It locks a cable plug on a panel collar against a 150 N pull, and frees it when a finger pushes it toward -y by at most 3 mm with 20 N (100,000 a year). From the collar's axis, with z=0 at the rim's groove edge, the rim is 17.8 mm across and 2 mm deep, tapering to 16.8 at its mouth; above it lies a 15.3 mm groove, 2.4 wide, whose flank opens over another 2.4. The part slides in a pocket from x=5.8 to 14.6 and z=-2.5 to 4.1, open at y=10.25 and ending at y=-6.2, with a slot on to y=-9.4 for x=5.8 to 9.6 above z=0.1; a 3.6 mm spring (6.8 free, 1.75 N/mm) stands on y=-9.4 at x=12.4, z=1.8, and a roof window spans x=11.3 to 14.6, y=1.1 to 5.1.

The latch is an edge of radius 9.2 mm whose centre lies 2.1 mm off the collar's axis at rest. Pushing the button 2.1 mm makes the two concentric, and the rim passes with 0.3 mm to spare. At rest the latch overlaps the rim by up to 1.2 mm on 4.4 mm², so 150 N gives 34 MPa, which glass-filled nylon bears.

Its underside is square to the pull. The other side is a ramp, 1.4 mm deep over 3.4 mm, which the rim's taper pushes aside in mating. The latch ends in a nose that runs in its own slot, so the rim cannot cock the button.

A small peg centres the spring, which pushes back with 2.6 to 6.3 N. A 0.7 mm thick arm carries a barb that clicks into the roof window and keeps the button in. The arm dips at most 0.65 mm over about 7 mm on the way, a strain of no more than 1.4%. The finger pad slopes by 4° and has two raised grip lines.

The model, in build123d:

```python
"""Latch button, at rest. Here z=0 is its mid-height, 0.8 mm above the rim's groove edge; x and y are from the collar's axis."""

from math import radians, tan
from build123d import *

DRAFT = 0.6
SLOPE = tan(radians(DRAFT))
PLAY = 0.1  # a side, where mouldings slide
ELBOW_H = 20
WINDOW_Y = (1.1, 5.1)
RELIEF = 0.2
BUTTON_Z, BUTTON_H, STROKE = 14.8, 6.4, 2.1
PAD_X, PAD_L, PAD_H, PAD_Y, PAD_T = 10.7, 7.4, 5.8, 11.8, 2.3
PAD_SLOPE, PAD_LINES_X, PAD_LINE_PITCH, PAD_LINE = 4, -2, 1.1, (0.5, 4)
SLIDER_X, SLIDER_Y = (5.9, 14.5), (-4.1, 9.9)
NOSE_W, NOSE_L = 3.6, 3.2  # the latch's end runs in a slot of its own, so that the collar can't cock the button
BAY_X, BAY_Y = 10.6, (-2.8, 9.1)
ARM_X, ARM_T, BARB, BARB_START = (11.6, 14.3), 0.7, 0.75, 3.3
LATCH_LAND, LATCH_FLOAT, LATCH_CLEAR, LATCH_RAMP = 0.4, 0.2, 0.3, 1.4
SPRING_X = 12.4
SPRING_Z = 15.8
SPRING_D = 3.6
SPRING_WIRE = 0.4
COLLAR_D = 17.8
COLLAR_L = 13.4
CATCH_W = 2
STOP_L = 5.4
FLANGE_Z = ELBOW_H + STOP_L
LATCH_Z = FLANGE_Z - COLLAR_L + CATCH_W + LATCH_FLOAT


def span(xs, ys):
    """A rectangle between two x and two y."""
    return Face(Wire.make_polygon([(xs[0], ys[0]), (xs[1], ys[0]), (xs[1], ys[1]), (xs[0], ys[1])]))


top, latch = BUTTON_H / 2, LATCH_Z - BUTTON_Z
catch = WINDOW_Y[1] - (ELBOW_H - BUTTON_Z - top) * SLOPE
clear = COLLAR_D / 2 + LATCH_CLEAR
face = Plane(Pos(PAD_X, PAD_Y) * Rot(Z=PAD_SLOPE) * Plane.XZ.location)
with BuildPart() as button:
    # Sloping finger pad with two grip lines
    with BuildSketch(Plane.XZ.offset(PAD_T - PAD_Y)), Locations((PAD_X, 0)):
        RectangleRounded(PAD_L, PAD_H, 1)
    extrude(amount=-2 * PAD_T)
    split(bisect_by=face, keep=Keep.TOP)
    fillet(button.faces().sort_by(Axis.Y)[-1].edges(), 0.4)
    with BuildSketch(face), Locations((PAD_LINES_X, 0)), GridLocations(PAD_LINE_PITCH, 0, 2, 1):
        Rectangle(*PAD_LINE)
    extrude(amount=-RELIEF)
    # Slider
    for reach in (top - latch, -top - latch):
        with BuildSketch(Plane.XY.offset(latch)):
            add(span(SLIDER_X, SLIDER_Y))
            add(span((BAY_X, SLIDER_X[1]), BAY_Y), mode=Mode.SUBTRACT)
        extrude(amount=reach, taper=DRAFT)
    with BuildSketch(Plane.XY.offset(latch)):
        add(span((SLIDER_X[0], SLIDER_X[0] + NOSE_W), (SLIDER_Y[0] - NOSE_L, BAY_Y[0])))
    extrude(amount=top - latch, taper=DRAFT)
    # Latch: a notch that frees the collar when pressed, room for the rim below, a ramp above
    with BuildSketch(Plane.XY.offset(latch)):
        Circle(clear)
    extrude(amount=-top - latch, taper=-DRAFT, mode=Mode.SUBTRACT)
    for y, z in ((STROKE, -top), (STROKE, latch + LATCH_LAND), (STROKE - LATCH_RAMP, top)):
        with BuildSketch(Plane.XY.offset(z)), Locations((0, y)):
            SlotCenterPoint((0, (STROKE + PLAY - y) / 2), (0, 0), 2 * clear)
    loft(ruled=True, mode=Mode.SUBTRACT)
    # Spring peg, and the barbed arm that keeps the button in
    with BuildSketch(Plane.XZ.offset(-SLIDER_Y[0] - PLAY)), Locations((SPRING_X, SPRING_Z - BUTTON_Z)):
        Circle(SPRING_D / 2 - SPRING_WIRE - PLAY)
    extrude(amount=1.5, taper=3)
    with BuildSketch(Plane.YZ.offset(ARM_X[0])):
        Polygon((BAY_Y[0] - PLAY, top - ARM_T), (catch, top - ARM_T), (catch, top + BARB), (catch - BARB, top + BARB), (BARB_START, top),
                (BAY_Y[0] - PLAY, top), align=None)
    extrude(amount=ARM_X[1] - ARM_X[0])

result = button.part
```
